On a reagent dispenser a collar turns on a housing's rim to set the dose. It needs a detent that clicks at each setting and takes up the collar's end play. Heights are from the rim's top.

- Rim, of polypropylene: 48 radial V notches, 110° included, 1.25 mm deep, at 24.9 mm radius.
- Collar, also of polypropylene: flat ceiling at +3.7, over a channel from 23.3 to 26.6 mm radius.
- Three pockets, 120° apart at 24.9 mm radius, 2.3 mm wide between ribs that hang down to +1.8. At each setting they stand over notches.
- The detent pushes the collar up; the collar then rubs under the rim at 26.1 mm radius.
- Turning torque 0.1 to 0.3 N·m; no resting between settings.
- Stays loaded for years and through steam at 121 °C.
- 10,000 a year.

One flat ring does both jobs by working as a wave washer. Three feet stand in the collar's pockets and six noses press into the notches, each 30° from a foot, so the ring bends between them.

It is loaded all the time, even in steam, where a common plastic would relax. PEEK keeps its spring, and injection moulding forms ring, feet and noses in one piece.

The ring is 2.6 mm wide and 0.8 mm thick, with an estimated stiffness of 4.5 N/mm. The noses are drawn 0.5 mm deeper than they can sit, which leaves 2.3 N to hold the collar up. At the end of a flank they are lifted 1.16 mm and press with 5.2 N. With grease and a friction of 0.15 that gives about 0.14 N·m, to be confirmed on samples.

The notches and the rim's underside get a thin film of steam-proof PFPE grease. It goes on before the collar is closed round the rim, and stays off the weld that closes it. Run dry, the parts have a friction of about 0.3 for PEEK on polypropylene and 0.4 for polypropylene on itself. Turning then takes about 0.22 N·m, but at the end of a flank the noses push back with only 0.04 N·m against 0.05 N·m of rubbing under the rim, so the collar can rest between settings. Greased, they push back with 0.06 N·m against 0.02 N·m, and the collar slides on into the notch.

The tips have a 1.2 mm radius, so they ride on the flanks and run smoothly over the crests. Even greased, the collar can stay within 0.8° of a crest, where the slope under a tip is too slight to beat friction. The need is missed by that much, and some of it remains with any round tip, so the user must turn on to the click. Whether that will do is for the lead engineer to decide.

CAD program (OpenSCAD, mm):

```openscad
// Detent spring. A flat ring with feet above and, to each side of a foot, a nose below: it works as a wave washer.
// Each nose's round tip is drawn PRELOAD deeper than it sits between the flanks of a notch.
// The notches and the rim's underside are greased with PFPE at assembly: dry, the collar can rest on a flank.
// z = 0 is the ring's underside, DETENT_GAP above the rim's top. RIM_Z and COLLAR_TOP are heights in the whole dispenser; only their difference counts here.

$fn = 192;

DRAFT = 0.57;
PLAY = 0.2;
RIM_Z = 225;
NOTCH_DEPTH = 1.25;
NOTCH_ANGLE = 110;  // the notches' flanks meet, and leave no land for the collar to rest on between them
COLLAR_TOP = 230.5;
COLLAR_WALL = 1.8;
DETENT_R = 24.9;
DETENT_W = 2.6;
DETENT_T = 0.8;
DETENTS = 3;
DETENT_FOOT = 2;
DETENT_GAP = 0.2;
PRELOAD = 0.5;
NOSES = 2 * DETENTS;
NOSE_ANGLE = 60;
NOSE_R = 1.2;
NOSE_W = 1.6;
CEILING_Z = COLLAR_TOP - COLLAR_WALL;

eps = 0.01;

tip_centre = DETENT_GAP + NOTCH_DEPTH + PRELOAD - NOSE_R / sin(NOTCH_ANGLE / 2);
nose = tip_centre + NOSE_R / sin(NOSE_ANGLE / 2);
height = CEILING_Z - RIM_Z - DETENT_GAP;

module tube(d, bore, length) {
    difference() {
        cylinder(d = d, h = length);
        translate([0, 0, -eps]) cylinder(d = bore, h = length + 2 * eps);
    }
}

// A radial V with a round tip; its flanks would meet at the origin. It reaches eps above its depth.
module vee(depth, angle, length, r) {
    half = depth * tan(angle / 2);
    steps = 32;
    tip = [for (i = [0 : steps])
        let (a = 180 + angle / 2 + i * (180 - angle) / steps)
        [r * cos(a), r / sin(angle / 2) + r * sin(a)]];
    rotate([90, 0, 90])
        linear_extrude(length, center = true)
            polygon(concat(tip, [[half, depth], [half, depth + eps], [-half, depth + eps], [-half, depth]]));
}

// A foot that narrows by the draft on all four sides.
module foot(width, length, height) {
    inset = 2 * height * tan(DRAFT);
    linear_extrude(height, scale = [(width - inset) / width, (length - inset) / length])
        square([width, length], center = true);
}

union() {
    tube(2 * DETENT_R + DETENT_W, 2 * DETENT_R - DETENT_W, DETENT_T);
    for (i = [0 : NOSES - 1])
        rotate([0, 0, (i + 0.5) * 360 / NOSES])
            translate([DETENT_R, 0, -nose])
                vee(nose, NOSE_ANGLE, NOSE_W, NOSE_R);
    for (i = [0 : DETENTS - 1])
        rotate([0, 0, (i + 0.5) * 360 / DETENTS])
            translate([DETENT_R, 0, 0])
                foot(DETENT_W - PLAY, DETENT_FOOT, height);
}
```
